A steel pipe runs down beside a hydraulic cylinder. At its lower end a hose must be connected, pointing straight away from the cylinder. The piece between the two is wanted, twelve a year.

Distances are from the cylinder's axis.

- Pipe: 18 mm outside, 10 inside, parallel to the cylinder at 66 mm. It enters from above, is welded in, and ends 9 mm short of the hose connection's axis.
- Hose fitting: G1/2, with 12 mm of thread.
- Beneath it lies the cylinder's cap, 44 mm in radius. The cap is screwed on after this piece has been welded, and must turn freely under it.
- The pipe is its only support, with a stay about 40 mm further up. Tightening the fitting must not twist the pipe.
- Flow 33 l/min, pressure up to 210 bar.

The danger is the spanner: a G1/2 fitting takes far more torque than a pipe weld should see. I therefore mill two flats, 30 mm apart and 16 long, round the threaded end for a second spanner. They leave 4.5 mm of steel outside the thread.

The rest is a turned S235 bar, 34 mm across and 44 long. Its foot lies 52 mm from the cylinder's axis, 8 mm clear of the cap that turns beneath it.

The thread is 14.8 mm deep for the fitting's 12. Below it a 10 mm drilling meets another from the side, the same bore as the pipe, so the flow isn't throttled. The side hole opens into a socket 18.5 mm wide and 8 deep, in which the pipe bottoms before welding. The blind end needs no plug.

The model, in OpenSCAD:

```openscad
// Pipe elbow. z = 0 is its foot, 52 mm from the cylinder's axis; z runs outward to the hose, and x up the pipe.

$fn = 96;
eps = 1;

G12 = [20.96, 1.814, 19];      // ISO 228 pipe thread: diameter, pitch, drill
POINT = 118;                   // drill point
FORK_D = 100;
PASSAGE = 10;
BOSS_D = 34;
PIPE_X = 66;
PIPE_D = 18;
PIPE_SOCKET = 9;
ELBOW_X = 52;
ELBOW_END = 96;

ELBOW_BOSS_L = ELBOW_END - ELBOW_X;
CHAMFER = 1;
THREAD_L = 14.8;
THREAD_DRILL_L = 17.6;
PASSAGE_L = ELBOW_END - PIPE_X + 3;
SOCKET_D = PIPE_D + 0.5;
FLATS_ACROSS = 30;
FLATS_L = 16;


// Height of the cone that a drill leaves between two diameters.
function point_l(d, inner = 0) = (d - inner) / 2 / tan(POINT / 2);


// What a drill takes out below a mouth at z = 0; it leaves its point.
module drilling(d, depth, inner = 0) {
    rotate_extrude()
        polygon([
            [0, eps],
            [d / 2, eps],
            [d / 2, -depth],
            [inner / 2, -depth - point_l(d, inner)],
            [0, -depth - point_l(d, inner)]
        ]);
}


module boss() {
    rotate_extrude()
        polygon([
            [0, 0],
            [BOSS_D / 2 - CHAMFER, 0],
            [BOSS_D / 2, CHAMFER],
            [BOSS_D / 2, ELBOW_BOSS_L - CHAMFER],
            [BOSS_D / 2 - CHAMFER, ELBOW_BOSS_L],
            [0, ELBOW_BOSS_L]
        ]);
}


// The tapped hole for the hose, and the passage below it.
module hose_way() {
    translate([0, 0, -THREAD_L])
        cylinder(d = G12[0], h = THREAD_L + eps);
    drilling(G12[2], THREAD_DRILL_L, PASSAGE);
    drilling(PASSAGE, PASSAGE_L);
}


// The pipe's socket, and the passage below it.
module pipe_way() {
    drilling(SOCKET_D, BOSS_D / 2 - PIPE_SOCKET, PASSAGE);
    drilling(PASSAGE, BOSS_D / 2);
}


// What is milled off a round piece to leave two spanner flats, square to y.
module beside_flats(across, start, end) {
    for (s = [-1, 1])
        translate([-FORK_D / 2, s * (across + FORK_D) / 2 - FORK_D / 2, start])
            cube([FORK_D, FORK_D, end - start + eps]);
}


difference() {
    boss();
    translate([0, 0, ELBOW_BOSS_L])
        hose_way();
    translate([BOSS_D / 2, 0, PIPE_X - ELBOW_X])
        rotate([0, 90, 0])
            pipe_way();
    beside_flats(FLATS_ACROSS, ELBOW_BOSS_L - FLATS_L, ELBOW_BOSS_L);
}
```
